The front of a small robotic mower rests on one swivelling caster, and this is the piece between its wheel and its stem. Heights are from the ground, distances from the swivel axis. The wheel is 66 mm in diameter and 30 wide, with a hub 33.6 long. It turns on a 6 mm axle, 22 mm behind the swivel axis and 33 up.

The stem is 8 mm steel, with a head 12 across and 2.4 thick at its lower end. The fork turns against a bush flange, 16 mm across, 82 mm up. Round that flange, ribs of the chassis hang down to 78 mm, open only in a 17 mm bore. Blades pass 60 mm behind the axis, so nothing on the fork may swing beyond 55. It carries up to 40 N, and a kerb can push the wheel back with 300 N. Wet grass, 30,000 a year.

The kerb decides this part. At 300 N the stem's joint takes about 300 × 41 = 12 N m, so I use glass-filled nylon, PA6-GF30, which is tough and moulds in one piece.

The stem sits in a boss 13.6 mm across and 16 long, from 66 to 82 mm up. Between its lead-ins 14 mm of bore carry the moment, with about 50 MPa at the ends. The boss rises through the 17 mm opening to the bush, while the roof stays at 76, 2 mm below the ribs. The stem's head under it clears the tread by 1.5 mm. A web 2.4 thick ties the boss to the front wall.

The cheeks are 3 mm thick and joined by roof and front wall into an open box, which is far stiffer than two arms. They leave about 0.4 mm at each end of the hub. The rear is open for the wheel, and its edge leans 3 degrees so that the mould can shut there. Each cheek has a low upright rib outside.

CAD program (FreeCAD, mm):

```python
"""Caster fork."""

import math
import FreeCAD as App
import Part
from FreeCAD import Vector

ROOT = 1.2
DRAFT = 0.6  # ribs and bosses
DECK_Z = 84
CASTER_R = 33
TRAIL = 22
STEM_D = 8
CASTER_AXLE_D = 6
BUSH_FLANGE = 2
FORK_Z = 66
FORK_TOP = 76
FORK_W = 39
FORK_EDGE = [(20, 43), (-19, 20, 12), (-33.2, 24, 12), (-35.7, 69, 1), (-45, 69)]  # its rear edge leans 3 degrees, for the mould's shut-off
FORK_RIB = (-7, 6, 1)  # upright on each cheek: x, width and height
FORK_WEB, FORK_WEB_X = 2.4, (6, 14.5)  # it ties the stem's boss to the front wall


def tan(degrees):
    return math.tan(math.radians(degrees))


def oblong(length, width, radius=0, x=0):
    return [(x + a * length / 2, b * width / 2, radius) for a, b in ((1, 1), (-1, 1), (-1, -1), (1, -1))]


def outline(corners, z=0):
    """A closed wire through corners (x, y, radius)."""
    points = [Vector(p[0], p[1], z) for p in corners]
    bends = []
    for k, corner in enumerate(corners):
        point = points[k]
        if len(corner) > 2 and corner[2]:
            radius = corner[2]
            back = (points[k - 1] - point).normalize()
            onward = (points[(k + 1) % len(points)] - point).normalize()
            half = back.getAngle(onward) / 2
            leg = radius / math.tan(half)
            inward = (back + onward).normalize()
            bends.append((point + back * leg, point + inward * (radius / math.sin(half) - radius), point + onward * leg))
        else:
            bends.append((point,))
    edges = []
    for bend, following in zip(bends, bends[1:] + bends[:1]):
        if len(bend) > 1:
            edges.append(Part.Arc(*bend).toShape())
        edges.append(Part.LineSegment(bend[-1], following[0]).toShape())
    return Part.Wire(edges)


def prism(length, width, radius, x, z0, z1, draft=1):
    """An oblong at z0, run to z1 with its sides leaning out by draft."""
    grow = abs(z1 - z0) * tan(draft)
    start = oblong(length, width, radius, x)
    end = oblong(length + 2 * grow, width + 2 * grow, radius + grow if radius else 0, x)
    return Part.makeLoft([outline(start, z0), outline(end, z1)], True, True)


def across(corners, y0=-250, y1=250):
    """A side profile (x, z) run from y0 to y1."""
    face = Part.Face(outline(corners))
    face.rotate(Vector(0, 0, 0), Vector(1, 0, 0), 90)
    face.translate(Vector(0, y0, 0))
    return face.extrude(Vector(0, y1 - y0, 0))


def pin(d, root, tip, draft=DRAFT):
    """A boss or core pin that is d across at its tip and grows toward its root."""
    height = abs(tip - root)
    return Part.makeCone(d / 2 + height * tan(draft), d / 2, height, Vector(0, 0, root), Vector(0, 0, tip - root))


def rounded(solid, z, radius=ROOT):
    """The solid with its edges at this height rounded."""
    return solid.makeFillet(radius, [e for e in solid.Edges if all(abs(v.Z - z) < 0.01 for v in e.Vertexes)])


fork = rounded(prism(53, FORK_W, 4, -10.5, FORK_TOP, 15), FORK_TOP, 3.5)
fork = fork.fuse(prism(FORK_RIB[1], FORK_W + 2 * FORK_RIB[2], 0.6, FORK_RIB[0], FORK_TOP - 5, 15)).removeSplitter()

# the hollow between the cheeks, their side profile and the open back
hollow = rounded(prism(53 - 2 * 3, FORK_W - 2 * 3, 4.8 - 3, -10.5, FORK_TOP - 3, 14), FORK_TOP - 3, 1.5)
side = across([(-45, 10), (20, 10), *FORK_EDGE])
back = prism(30, FORK_W - 5.8, 0, -42, 69, 14)
fork = fork.cut([hollow, side, back]).removeSplitter()

# the stem's boss, above and below the deck, with rounded roots
fork = fork.fuse([pin(13.6, FORK_TOP - 1, DECK_Z - BUSH_FLANGE), pin(13.6, FORK_TOP - 2, FORK_Z)]).removeSplitter()
roots = [Vector(0, 0, FORK_TOP), Vector(0, 0, FORK_TOP - 3)]
fork = fork.makeFillet(ROOT, [e for e in fork.Edges if any(e.CenterOfMass.distanceToPoint(p) < 0.01 for p in roots)])

web = prism(FORK_WEB_X[1] - FORK_WEB_X[0], FORK_WEB, 0, sum(FORK_WEB_X) / 2, FORK_Z + 0.5, FORK_TOP - 2, DRAFT)
fork = fork.fuse(web).removeSplitter()

# the stem's bore with its lead-ins, and the axle's hole
bore = Part.makeCylinder((STEM_D - 0.05) / 2, DECK_Z - FORK_Z + 1, Vector(0, 0, FORK_Z - 1))
lead_ins = [pin(STEM_D - 0.4, FORK_Z - 1, FORK_Z + 1.5, 20), pin(STEM_D - 0.4, DECK_Z, DECK_Z - BUSH_FLANGE - 1.5, 20)]
fork = fork.cut([bore, *lead_ins]).removeSplitter()
axle = Part.makeCylinder((CASTER_AXLE_D + 0.1) / 2, 50, Vector(-TRAIL, -25, CASTER_R), Vector(0, 1, 0))
fork = fork.cut(axle).removeSplitter()

result = fork
Part.show(result)
```
